Each jaw of a robot's parallel gripper hangs on two links, and twenty jaws a year are needed. The datum is the first pivot, with x toward the tip and y away from the object. There a 9.95 mm pin joins two link plates whose inner faces are 57.4 mm apart. The second pivot, at x = 7 and y = 27 mm, is an 8 mm pin fixed in a 24 mm wide link that swings from -37° to 21°. A steel pad, 40 mm wide and 7.94 mm thick, reaches from x = 14 to 152 mm, with its gripping face at y = -22 mm and M5 screws at x = 29 and 125 mm. The grip is 500 N anywhere on the pad. The links' lines of force stay at least 22.5 mm apart.

Gripping with the tip, 500 N × 150 mm = 75 N m must be held by two links whose lines lie 22.5 mm apart, so the second pivot carries about 3.3 kN. The first also takes the 500 N itself, and carries up to about 3.5 kN with the jaws wide open.

At the second pivot the jaw is a fork with a 24.4 mm gap around the link. Its two cheeks, 7.8 mm each, bear 3,300 / (8 × 15.6) = 26 MPa. At the first pivot a boss 57 mm long fills the space between the link plates, with 0.2 mm of play each side, and keeps the jaw from tilting.

The back slopes from about y = 44 mm near the pivots to 6 mm at the tip, as the bending falls. A pocket under the pad saves weight at the arm's far end, and the pad covers it.

7075-T6 is milled from both sides, then forked from the back and pocketed from the face.

The model, in build123d:

```python
"""Jaw."""

from math import atan2, ceil, cos, degrees, dist, radians, sin, tan
from build123d import *

PLATE_8 = 7.94
PITCH = {3: 0.5, 4: 0.7, 5: 0.8, 6: 1, 8: 1.25, 10: 1.5, 12: 1.75, 16: 2}  # ISO 261 coarse
LEAD_IN = 0.5
OUTER_STEP = (7, 27)
JAW_FACE = 22
JAW_WIDTH = 40
LINK_IN = 28.7
LINK_BAR = 24
JAW_JOURNAL = 10
PAD = (14, 152)
PAD_SCREWS = (29, 125)


def polar(r, angle, about=(0, 0)):
    return about[0] + r * cos(radians(angle)), about[1] + r * sin(radians(angle))


def heading(a, b):
    return degrees(atan2(b[1] - a[1], b[0] - a[0]))


ORIGIN = [(0, 0)]


def section(*corners):
    """Half section of a turned piece; a corner is (diameter, z) or (diameter, z, chamfer)."""
    points, plain = [], [Vector(c[0] / 2, c[1]) for c in corners]
    for k, (corner, p) in enumerate(zip(corners, plain)):
        ends = (plain[k - 1], plain[(k + 1) % len(plain)])
        points += [p + (end - p).normalized() * corner[2] for end in ends] if len(corner) > 2 else [p]
    return Face(Wire.make_polygon([(p.X, 0, p.Y) for p in points]))


def outline(*corners):
    """A closed outline; a corner is (x, y) or (x, y, radius)."""
    ends, edges = [], []
    for before, c, after in zip(corners[-1:] + corners[:-1], corners, corners[1:] + corners[:1]):
        into, out, r = heading(before, c), heading(c, after), c[2] if len(c) > 2 else 0
        turn = (out - into + 180) % 360 - 180
        back, side = r * tan(radians(abs(turn) / 2)), 90 if turn > 0 else -90
        ends.append((polar(-back, into, c), polar(back, out, c)))
        if r:
            edges.append(Edge.make_three_point_arc(ends[-1][0], polar(r, into + turn / 2 - side, polar(r, into + side, ends[-1][0])), ends[-1][1]))
    edges += [Edge.make_line(a[1], b[0]) for a, b in zip(ends, ends[1:] + ends[:1]) if dist(a[1], b[0]) > 1e-6]
    return Face(Wire.combine(edges)[0])


def panel(x0, x1, y0, y1, r=0):
    return outline((x0, y0, r), (x1, y0, r), (x1, y1, r), (x0, y1, r))


def entry(spot, level, way):
    """Where a drill enters. way: "-Z", "+Y", ...; spot: the other two coordinates in the order x, y, z."""
    k = "XYZ".index(way[1])
    return Plane((*spot[:k], level, *spot[k:]), x_dir=(0, 1, 0) if k == 0 else (1, 0, 0), z_dir=[(i == k) * (-1 if way[0] == "+" else 1) for i in range(3)]).location


def slab(sketch, start, end, axis="Z", mode=Mode.ADD):
    """Extrudes a sketch between two levels of an axis; the sketch's x and y are the other two axes in order."""
    plane, way = {"X": (Plane.YZ, (1, 0, 0)), "Y": (Plane.XZ, (0, 1, 0)), "Z": (Plane.XY, (0, 0, 1))}[axis]
    extrude(sketch.moved(Pos(Vector(way) * start) * plane.location), amount=end - start, dir=way, mode=mode)


def pocket(sketch, start, end, axis="Z"):
    slab(sketch, start, end, axis, Mode.SUBTRACT)


def stepped(spots, level, way, *steps, mode=Mode.SUBTRACT):
    """Holes, or with Mode.ADD bosses, of one profile: steps are (diameter, depth)."""
    tool = Solid.revolve(section((0, -steps[0][1]), *((d, -z) for d, z in steps), (0, -steps[-1][1])), 360, Axis.Z)
    add([tool.moved(entry(spot, level, way)) for spot in spots], mode=mode)


def boss(spots, level, way, d, height):
    stepped(spots, level, way, (d, 0), (d, height), mode=Mode.ADD)


def through(spots, start, end, d):
    """A bore along z that fits, with a lead-in at both ends."""
    stepped(spots, end, "-Z", (d + 2 * LEAD_IN, 0), (d, LEAD_IN), (d, end - start - LEAD_IN), (d + 2 * LEAD_IN, end - start))


def tap(spots, level, way, m, depth, pitch=None):
    """A blind thread, and the core hole below it."""
    pitch = pitch or PITCH[m]
    core = round(m - pitch + 0.01, 1)
    stepped(spots, level, way, (m, 0), (m, depth), (core, depth), (core, depth + ceil(4 * pitch) / 2))


face, half, fork, hub = PLATE_8 - JAW_FACE, JAW_WIDTH / 2, LINK_BAR / 2 + 0.2, LINK_IN - 0.2
with BuildPart() as jaw:
    slab(outline((-12, -9, 9), (PAD[0] - 5, -9, 10), (PAD[0], face), (PAD[1] + 6, face), (PAD[1] + 6, 6), (20, 44, 8), (-3, 37, 10)), -half, half)
    slab(outline((-20, -half), (PAD[1] + 6, -half, 18), (PAD[1] + 6, half, 18), (-20, half)), face, 50, "Y", Mode.INTERSECT)
    boss(ORIGIN, hub, "-Z", 18, 2 * hub)
    through(ORIGIN, -hub, hub, JAW_JOURNAL)
    through([OUTER_STEP], -half, half, 8.03)
    pocket(outline((-20, -fork), (24, -fork, 7), (24, fork, 7), (-20, fork)), 10, 50, "Y")
    pocket(panel(42, 108, -14, 14, 8), face, 10, "Y")
    tap([(x, 0) for x in PAD_SCREWS], face, "+Y", 5, 14)

result = jaw.part
```
